- Body of a robot wrist joint: it holds bearing, gear and motor, and a side branch joins the neighbouring link.
- Datum: output seam z = 0, toward the cap. The branch axis crosses at z = 54; its face is 48 out. The output link turns below z = 0.
- Roller bearing Ø60, z 5.5 to 15.5; seal retainer Ø76 below it, on an O-ring 61 × 1, eight M3 on Ø68.
- Gear: cup Ø36; fixed ring Ø50, z 38 to 44, six M3 on Ø44; cover Ø65 to z = 49. All align with the bearing.
- Motor carrier Ø66, z 49 to 58, sheds heat here.
- Lid Ø68.5, z 94 to 98; four M2.5 on Ø73.
- Branch: pilot Ø74 × 5.5, eight M3 on Ø65, two Ø4 dowels at ±78° from the cap's direction, O-ring 54 × 1.
- A harness plug, 23 wide, passes from motor side to branch.
- 28 N m peak; IP54; 3,000 a year.

Two crossing cylinders with stepped rooms inside would waste most of a solid block, so this is an A356 casting with sand cores. Barrel and branch are both Ø80 and meet in a 6 mm blend. Cored walls are 3.5.

The bores step outward from the gear toward each end, so the bearing and its retainer go in from the seam, and gear, motor and lid from the cap. The seats of bearing, gear ring and cover are finished in one chucking, which keeps the gear in line. The bearing ring stands 0.15 out of its seat, so the retainer lands on it first and clamps it.

The cores stop 16 short of the branch's face, which keeps its M3 threads blind, so that water can't bypass the O-ring through them. A slot 14 wide and 28 long lets the plug through upright. It interrupts the motor carrier's seat over only 24°, so the seat still centres the carrier and takes its heat.

CAD program (CadQuery, mm):

```python
"""Small housing."""

import math
import cadquery as cq

SEAM = 0.5  # running gap between links
LEAD, EDGE = 0.5, 0.3  # lead-in chamfers
RETAINER_NIP = 0.15  # by this, less that 0.12, the roller bearing's outer ring stands out of the housing
FACE_CORD = 1
FACE_GLAND = 0.8
PITCH = {2.5: 0.45, 3: 0.5}
TAP_RUNOUT = 2  # drilled beyond a blind thread
DRILL_POINT = 140
LOCATOR_TIGHT = 3.97
LOCATOR_L = 10
MARK_D, MARK_L, MARK_OUT = 1, 3, 0.1  # zero marks: flutes beside the seams
BRANCH_MARK = 270
BLEND = 6  # between barrel and branch
CORE_R = 2  # edges of the sand cores
BRANCH_WAIST = 0.6  # the branch narrows toward the barrel, so that the blend runs out at the sides
CAP_THREAD = 6
LID_RIM = 4
LID_LEAD = 1.1
LID_LEAD_ANGLE = 20
PILOT_DEPTH = 5.5
LINK_GROOVE = 1.5
LINK_THREAD, LINK_RUNOUT, LINK_BACK = 6.5, 1.5, 16  # blind threads in the branch's face, and the depth to which no core comes near them
DISH_D, DISH_WALL, WINDOW_W, WINDOW_DROP, WINDOW_LAND = 48, 3, 14, 4, 3  # recess in that face, and a branch's slot for the harness plug
HUB_LIP = 3
ROLLER_Z, ROLLER_W = 5.5, 10  # crossed roller bearing
RETAINER_SCREWS = 8
RETAINER_THREAD = 7
RETAINER_GLAND = 0.85
CUP_Z = ROLLER_Z + ROLLER_W + HUB_LIP + 1
COVER_T = 5
GEAR_LEDGE = 9
ROLLER_SHOULDER = 3.5
BOARD_DEPTH = 9.5

dia = 80
length = 98  # seam to the cap's seat
branch_z = 54
branch_x = 48  # barrel axis to the branch's face
cap_turn = 45
mark_turn = 180
wall = 3.5  # of the housing, where it is cored
link_count, link_turn, link_dowel = 8, 0, 78  # screws into the next link: how many, and the direction of the first; and that of the two dowels, to each side
gear_pitch_d, gear_depth = 35.6, 18.5
spline_d, spline_width, spline_pcd, spline_count = 50, 6, 44, 6
carrier_land = 9  # the length over which the motor carrier lies in the housing, on heat paste

bore, lid_seat, cap_pcd = dia - 14, dia - 11.5, dia - 7
retainer_d, retainer_pcd = dia - 4, dia - 12
roller_d = dia - 20
pilot_d, link_pcd, link_ring = dia - 6, dia - 15, dia - 26
retainer_ring = roller_d + 1
cover_d = bore - 1
spline_z = CUP_Z + gear_depth
cover_z = spline_z + spline_width
carrier_z = cover_z + COVER_T
land_top = carrier_z + carrier_land
board_z = length - BOARD_DEPTH
RETAINER_FACE = ROLLER_Z + RETAINER_NIP


def circle(pcd, count, z=0, turn=0):
    """Places on a bolt circle."""
    return cq.Workplane(origin=(0, 0, z)).polarArray(pcd / 2, turn, 360, count)


def half_section(*corners):
    """The half section of a round piece, from corners (diameter, z) or (diameter, z, chamfer)."""
    spots = [cq.Vector(c[0] / 2, c[1]) for c in corners]
    points = []
    for k, (corner, spot) in enumerate(zip(corners, spots)):
        beside = (spots[k - 1], spots[(k + 1) % len(spots)])
        points += [spot + (other - spot).normalized() * corner[2] for other in beside] if len(corner) > 2 else [spot]
    return cq.Workplane("XZ").polyline([(p.x, p.y) for p in points]).close()


def blind_hole(d, depth, drill, runout=TAP_RUNOUT):
    """The room of a tapped or reamed hole below z = 0, with the drill's run-out and point."""
    floor = -depth - runout
    return half_section((0, 0), (d, 0), (d, -depth), (drill, -depth), (drill, floor),
                        (0, floor - drill / 2 / math.tan(math.radians(DRILL_POINT / 2)))).revolve().val()


def tapped(places, d, depth, runout=TAP_RUNOUT):
    hole = blind_hole(d, depth, d - PITCH[d], runout)
    return places.eachpoint(lambda loc: hole.moved(loc), True)


def reamed(places, d, depth):
    hole = blind_hole(d, depth, round(d - 0.2, 1), 1)
    return places.eachpoint(lambda loc: hole.moved(loc), True)


def zero_mark(turn, z=0):
    return circle(dia + 2 * MARK_OUT, 1, z, turn).circle(MARK_D / 2)


def link_face(hole, depth, mark):
    """What is cut below z = 0 to take an output flange: pilot, O-ring groove, screw circle, dowel holes, middle hole and zero marks."""
    groove = link_ring + FACE_CORD
    floor = -PILOT_DEPTH
    # The dowels carry the torque both ways. As they aren't opposite, the link fits in one position only.
    dowels = cq.Workplane(origin=(0, 0, floor)).polarArray(link_pcd / 2, -link_dowel, 2 * link_dowel, 2)
    return (
        half_section((0, 0), (pilot_d + 2 * LEAD, 0), (pilot_d, -LEAD), (pilot_d, floor), (0, floor)).revolve()
        .union(half_section((groove - LINK_GROOVE, floor - FACE_GLAND), (groove + LINK_GROOVE, floor - FACE_GLAND),
                            (groove + LINK_GROOVE, floor), (groove - LINK_GROOVE, floor)).revolve())
        .union(cq.Workplane().circle(hole / 2).extrude(-depth))
        .union(tapped(circle(link_pcd, link_count, floor, link_turn), 3, LINK_THREAD, LINK_RUNOUT))
        .union(reamed(dowels, LOCATOR_TIGHT, LOCATOR_L / 2))
        .union(zero_mark(mark).extrude(-MARK_L))
    )


branch_face = cq.Plane(origin=(branch_x, 0, branch_z), xDir=(0, 0, 1), normal=(1, 0, 0))


def tee():
    """Barrel and branch with their blend. The barrel runs past both of its ends."""
    barrel = (
        cq.Workplane(origin=(0, 0, -10))
        .cylinder(length + 20, dia / 2, centered=(True, True, False))
        .rotate((0, 0, 0), (0, 0, 1), 135)
    )
    branch = cq.Solid.makeCone(dia / 2 - BRANCH_WAIST, dia / 2, branch_x, cq.Vector(0, 0, -branch_x))
    branch = branch.moved(cq.Location(branch_face) * cq.Location((0, 0, 0), (0, 0, 1), 45))
    return (
        barrel.union(cq.Workplane(obj=branch))
        .edges().filter(lambda e: e.geomType() not in ("LINE", "CIRCLE"))
        .fillet(BLEND)
    )


def branch_room():
    """The cored hollow behind the branch's face. It lies above the motor carrier's seat, which stays a ring but for the harness plug's slot"""
    radius, floor = dia / 2 - wall - BRANCH_WAIST, land_top + 1
    half = math.sqrt(radius**2 - (floor - branch_z) ** 2)
    return (
        cq.Workplane("YZ")
        .moveTo(half, floor)
        .threePointArc((0, branch_z + radius), (-half, floor))
        .close()
        .extrude(branch_x - LINK_BACK)
        .edges().fillet(CORE_R)
    )


def beyond(x):
    return cq.Workplane("YZ", origin=(x, 0, 0)).rect(2 * dia, 4 * dia).extrude(dia)


def barrel_rooms():
    """The cored hollows round the gear's cup and behind the stator. They are flat toward the branch, so that its threads stay blind"""
    wide, floor, ledge, pocket = dia - 2 * wall, ROLLER_Z + ROLLER_W + ROLLER_SHOULDER, spline_z - GEAR_LEDGE, spline_pcd + 9
    cup_room = (
        half_section((0, floor), (wide, floor), (wide, spline_z), (pocket, spline_z), (pocket, ledge), (0, ledge))
        .revolve()
        .cut(beyond(branch_x - LINK_BACK))
        .edges().fillet(CORE_R)
    )
    stator_room = (
        half_section((0, land_top), (wide, land_top, 2), (wide, board_z, 2), (0, board_z))
        .revolve()
        .cut(beyond(branch_x - LINK_BACK - 1))
    )
    return cup_room.union(stator_room)


def housing_section(outside):
    """The barrel's bores, from the output: retainer, its O-ring, roller bearing, hub, cup, circular spline, gear cover, motor, lid"""
    cup, relief, shoulder = round(gear_pitch_d) + 2, roller_d - 8, ROLLER_Z + ROLLER_W
    ledge, mouth = spline_z - GEAR_LEDGE, lid_seat + 2 * LID_LEAD * math.tan(math.radians(LID_LEAD_ANGLE))
    groove, gland = retainer_ring + 2 * FACE_CORD + 0.4, ROLLER_Z + RETAINER_GLAND
    return half_section((outside, SEAM), (retainer_d, SEAM, EDGE), (retainer_d, RETAINER_FACE), (groove, RETAINER_FACE), (groove, gland),
                        (roller_d, gland, EDGE), (roller_d, shoulder), (relief, shoulder), (relief, ledge), (cup, ledge), (cup, spline_z, EDGE),
                        (spline_d, spline_z), (spline_d, spline_z + 4, LEAD), (cover_d, spline_z + 4), (cover_d, carrier_z - 1.2), (bore, carrier_z - 0.2),
                        (bore, length - LID_RIM, EDGE), (lid_seat, length - LID_RIM), (lid_seat, length - LID_LEAD), (mouth, length), (outside, length))


dish_depth = branch_x - bore / 2 - DISH_WALL
flange_room = link_face(DISH_D, dish_depth, BRANCH_MARK).val().moved(cq.Location(branch_face))

# Middles of the slot's two round ends, from the branch's axis toward the cap, and its depth
low, high, depth = WINDOW_W / 2 - WINDOW_DROP, (link_ring - WINDOW_W) / 2 - WINDOW_LAND, dish_depth + DISH_WALL + 3
window = (
    cq.Workplane(branch_face)
    .center((low + high) / 2, 0)
    .slot2D(high - low + WINDOW_W, WINDOW_W)
    .extrude(-depth)
)

retainer_screws = (
    cq.Workplane(cq.Plane(origin=(0, 0, RETAINER_FACE), xDir=(1, 0, 0), normal=(0, 0, -1)))
    .polarArray(retainer_pcd / 2, 0, 360, RETAINER_SCREWS)
)
gear_screws = circle(spline_pcd, spline_count, spline_z, 180 / spline_count)
cap_screws = circle(cap_pcd, 4, length, cap_turn)

result = (
    tee()
    .intersect(housing_section(2 * dia).revolve())
    .cut(branch_room())
    .cut(barrel_rooms())
    .cut(cq.Workplane(obj=flange_room))
    .cut(window)
    .cut(zero_mark(mark_turn, SEAM).extrude(MARK_L))
    .cut(tapped(retainer_screws, 3, RETAINER_THREAD))
    .cut(tapped(gear_screws, 3, GEAR_LEDGE + 1))
    .cut(tapped(cap_screws, 2.5, CAP_THREAD))
)
```
